Eight lathe tools, 45 degrees apart, are carried by this disc. Axial positions count forward from its mounting face. It sits on a 40 g6 spigot, on eight M8 threads and two 12 mm dowels on a 120 mm circle; the threads lie midway between stations, the dowels in line with two opposite stations. At the front each station takes a radial 25 x 25 mm shank, and beside it, on either side, a clamping set 25 mm wide and 75 mm long with two M8 screws 50 mm apart and one M5 screw 12.5 mm from the middle of its length, all 11 mm from the station's centre. Holders on the rim use four M8 screws at 12 and 50 mm, 41 mm either side of the station's centre, and a tenon 25 mm wide and 5 mm high from 0 to 33 mm. Coolant at 7 bar enters the back at 94 mm radius and leaves at the rim through M12 x 1 nozzles at 20 mm, 25 mm either side of centre. A tool may load it with 5.6 kN at 162.5 mm radius. It must turn within 330 mm. Yearly need: 500.

Shank and clamping set together need a slot 50 mm wide and 25 mm deep. Eight of these meet inside 65 mm radius, so a hub recess of 69 mm radius clears the middle, and 71 mm of support for the shank puts the rim at 140 mm. Flats there seat the holders, which makes an octagon 280 across flats and 303 over its corners.

It is 60 mm thick: 25 for the slot and 35 behind it for screws and coolant. The hub recess also brings the eight M8 heads within reach. Each slot floor is tapped on both sides, so the clamp can change sides.

I cut the blank from 42CrMo4 plate already hardened and tempered to 30 HRC, then turn and mill it, so no later heat treatment distorts the slots. Slots and keyways are open-ended for the cutter. Coolant runs in straight drillings: an 8 mm inlet from the back, and a 4 mm duct slanting to it from each nozzle socket.

The part in CadQuery (millimetres):

```python
"""Tool disc. Z = 0 is its front face and Z runs back to the mounting face at 60, so the brief's axial positions are 60 - Z."""

import cadquery as cq
from math import cos, radians, sin, tan

STATIONS = range(0, 360, 45)
PITCH = {4: 0.7, 5: 0.8, 6: 1, 8: 1.25, 10: 1.5, 12: 1}  # M12 is fine, for the nozzles
TAP_DRILL = {4: 3.3, 5: 4.2, 6: 5, 8: 6.8, 10: 8.5, 12: 11}
CLEAR = {4: 4.5, 5: 5.5, 6: 6.6, 8: 9}
COUNTERBORE = {5: (10, 5.5), 6: (11, 6.5), 8: (14, 8.5)}
FLIP = cq.Location((0, 0, 0), (1, 0, 0), 180)


def polar(r, angle, about=(0, 0)):
    return about[0] + r * cos(radians(angle)), about[1] + r * sin(radians(angle))


def turn(angle):
    return cq.Location((0, 0, 0), (0, 0, 1), angle)


def top(points, z=0):
    """Mouths of holes in a face that looks toward +Z."""
    return [cq.Location((x, y, z)) for x, y in points]


def under(points, z=0):
    return [place * FLIP for place in top(points, z)]


FLAT_R, DISC_T, HUB_R, HUB_FLOOR, SPIGOT_D = 140, 60, 69, 26, 40
DISC_IN = [(HUB_R, 0), (HUB_R, HUB_FLOOR), (SPIGOT_D / 2 + 1, HUB_FLOOR), (SPIGOT_D / 2, HUB_FLOOR + 1), (SPIGOT_D / 2, DISC_T)]
SLOT_W, SHANK = 50, 25  # for ISO 5610 shanks, 25 x 25
DISC_BOLTS = [polar(60, a + 22.5) for a in STATIONS]
DISC_DOWELS = [polar(60, a) for a in (135, 315)]
FLATS = {a: turn(a) * cq.Location(cq.Plane((FLAT_R, 0, 0), (0, 0, 1), (1, 0, 0))) for a in STATIONS}
KEYWAY_W, KEYWAY_H = 25, 6
HOLDER_BOLTS = [(x, y) for x in (10, 48) for y in (-41, 41)]
OUTLET_AT = 40
NOZZLE_Y = 25
NOZZLE_D = 12
NOZZLE_H = 8
DUCT_D = 4
NOZZLE_THREAD = NOZZLE_D, NOZZLE_H + 1.5
OUTLETS = [(OUTLET_AT, y) for y in (-NOZZLE_Y, NOZZLE_Y)]
LIFTING_HOLE = FLATS[135] * cq.Location((35, -51, 0))
COOLANT_R, INLET_D, DUCT_SINK = 94, 8, 5
WEDGE_R = 102.5
WEDGE_Y = 11
GIB_SCREW_X = 12.5
WEDGE = {"length": 75, "width": 22, "height": 17, "screw_x": 25}
WEDGE_HOLES = [turn(a) * place for a in STATIONS for place in under([(WEDGE_R + k * WEDGE["screw_x"], y) for k in (-1, 1) for y in (-WEDGE_Y, WEDGE_Y)], SHANK)], 8, 13
GIB_HOLES = [turn(a) * place for a in STATIONS for place in under([(WEDGE_R + k * GIB_SCREW_X, k * WEDGE_Y) for k in (-1, 1)], SHANK)], 5, 8.5
INLETS = top([polar(COOLANT_R, a) for a in STATIONS], DISC_T), INLET_D, DISC_T - OUTLET_AT + 3


def turned(points):
    return cq.Workplane("XZ").polyline(points).close().revolve(360, (0, 0, 0), (0, 1, 0))


def placed(mouths, tool):
    shape = tool.val()
    return cq.Workplane("XY").pushPoints(mouths).eachpoint(lambda loc: shape.moved(loc))


def bored(mouths, d, depth):
    return placed(mouths, turned([(0, 0), (d / 2, 0), (d / 2, -depth), (0, -depth)]))


def drilled(mouths, d, depth, point=140):
    tip = depth + d / 2 / tan(radians(point / 2))
    return placed(mouths, turned([(0, 0), (d / 2, 0), (d / 2, -depth), (0, -tip)]))


def tapped(mouths, d, depth=None):
    """Threads are two diameters deep unless given, and drilled three pitches deeper."""
    depth = depth or 2 * d
    core = TAP_DRILL[d] / 2
    deep = depth + 3 * PITCH[d]
    tip = deep + core / tan(radians(70))
    return placed(mouths, turned([(0, 0), (d / 2, 0), (d / 2, -depth), (core, -depth), (core, -deep), (0, -tip)]))


def counterbored(mouths, d, depth):
    r = CLEAR[d] / 2
    head_d, head_h = COUNTERBORE[d]
    return placed(mouths, turned([(0, 0), (head_d / 2, 0), (head_d / 2, -head_h), (r, -head_h), (r, -depth), (0, -depth)]))


def position(place, point):
    return cq.Vector(*(place * cq.Location(point)).toTuple()[0])


def ducts():
    """From each nozzle's socket a drilling slants down to its station's inlet: (mouth, length)."""
    ends = [(position(flat, (x, y, -DUCT_SINK)), position(flat, (x, 0, COOLANT_R - FLAT_R))) for flat in FLATS.values() for x, y in OUTLETS]
    return [(cq.Location(cq.Plane(origin=a, normal=a - b)), round((a - b).Length) - 1) for a, b in ends]


corners = [polar(FLAT_R / cos(radians(22.5)), a + 22.5) for a in STATIONS]
slots = (
    cq.Workplane("XY")
    .polarArray(WEDGE_R, 0, 360, len(STATIONS))
    .box(100, SLOT_W, SHANK, centered=(True, True, False))
)
keyway = cq.Workplane("XY").box(2 * DISC_T, KEYWAY_W, 2 * KEYWAY_H)

result = (
    cq.Workplane("XY")
    .polyline(corners)
    .close()
    .extrude(DISC_T)
    .cut(turned([(0, 0), *DISC_IN, (0, DISC_T)]))
    .cut(slots)
    .cut(placed(list(FLATS.values()), keyway))
    .cut(counterbored(under(DISC_BOLTS, SHANK), 8, DISC_T))
    .cut(bored(under(DISC_DOWELS, SHANK), 12, DISC_T))
    .cut(tapped(*WEDGE_HOLES))
    .cut(tapped(*GIB_HOLES))
    .cut(tapped([flat * p for flat in FLATS.values() for p in top(HOLDER_BOLTS)], 8))
    .cut(tapped([LIFTING_HOLE], 10))
    .cut(tapped([flat * p for flat in FLATS.values() for p in top(OUTLETS)], *NOZZLE_THREAD))
    .cut(drilled(*INLETS))
    .cut(drilled([mouth for mouth, _ in ducts()], DUCT_D, ducts()[0][1], 118))
)
```
